A small indoor tracked robot needs one deck to close its open chassis tub and carry a card box, two circuit boards, a power bank and a camera, about 700 g in all, with total mass a concern. The box's floor, 176 × 140 mm with its middle at y -14, lies flat on the deck. Measured from the tub's centre with y forward, the rim is 114 × 142 mm, and four bosses level with it take 2.9 mm tapping screws at (±46, -65) and (±51.5, 10). Posts for the boards stand on the box's floor above the deck and are screwed from below: M2.5 at x -45 and 13, y -0.5 and 48.5; M3 at x ±18.5, y -56.5 and -19.5.

The deck is a flat plate that rests on the tub's rim all round, so one routed sheet does the job with no mould. I take 3 mm ABS in the rim's own outline, 114 × 142 mm, with 2 mm corners. It must not go to a laser: ABS melts at the cut and gives off toxic fumes, hydrogen cyanide among them.

Mass matters, so five windows open it between the screws. They remove about 6,400 mm², which saves 6,400 × 3 × 1.05 / 1000 = 20 g. The box's floor covers all five, so the tub is still closed. The bars follow the posts: those under the M3 posts are 15 mm wide with the holes on their middle line, and the one under the right-hand M2.5 posts is 16 mm wide. The windows have 4 mm corner radii, so that no sharp notch starts a crack.

Holes are 3.4 mm for the tapping and M3 screws and 2.9 mm for M2.5. That leaves 0.2 to 0.25 mm a side to line up deck, box and posts.

The model, in CadQuery:

```python
"""Deck."""

import cadquery as cq

PIVOT_Y = 46
TUB_X = 57
TUB_R = 25
TUB_Y = PIVOT_Y + TUB_R
DECK_T, DECK_R = 3, 2
DECK_SCREWS = [(-46, -65), (46, -65), (-51.5, 10), (51.5, 10)]
DECK_WINDOWS = [((-16, 29), 42, 46), ((33.5, 24), 25, 56), ((-37, -34), 22, 46), ((37, -34), 22, 46), ((0, -36), 22, 52)]  # middle, width, length
M3_CLEAR = 3.4
M25_CLEAR = 2.9
PI_AT = (-6, 24)
PI_HOLES = [(-39 + 58 * i, -24.5 + 49 * j) for i in (0, 1) for j in (0, 1)]  # Raspberry Pi, 58 x 49
DRIVER_PITCH = 37
DRIVER_AT = (0, -38)
DRIVER_HOLES = [(i * DRIVER_PITCH / 2, j * DRIVER_PITCH / 2) for i in (-1, 1) for j in (-1, 1)]
PI_POSTS = [(PI_AT[0] + x, PI_AT[1] + y) for x, y in PI_HOLES]
DRIVER_POSTS = [(DRIVER_AT[0] + x, DRIVER_AT[1] + y) for x, y in DRIVER_HOLES]


deck = cq.Workplane("XY").rect(2 * TUB_X, 2 * TUB_Y).extrude(DECK_T).edges("|Z").fillet(DECK_R)

for middle, wide, long in DECK_WINDOWS:
    window = (
        cq.Workplane("XY")
        .center(*middle)
        .rect(wide, long)
        .extrude(DECK_T)
        .edges("|Z")
        .fillet(2 * DECK_R)
    )
    deck = deck.cut(window)

deck = (
    deck.faces(">Z")
    .workplane(origin=(0, 0, DECK_T))
    .pushPoints(DECK_SCREWS + DRIVER_POSTS)
    .hole(M3_CLEAR)
    .faces(">Z")
    .workplane(origin=(0, 0, DECK_T))
    .pushPoints(PI_POSTS)
    .hole(M25_CLEAR)
)

result = deck
```
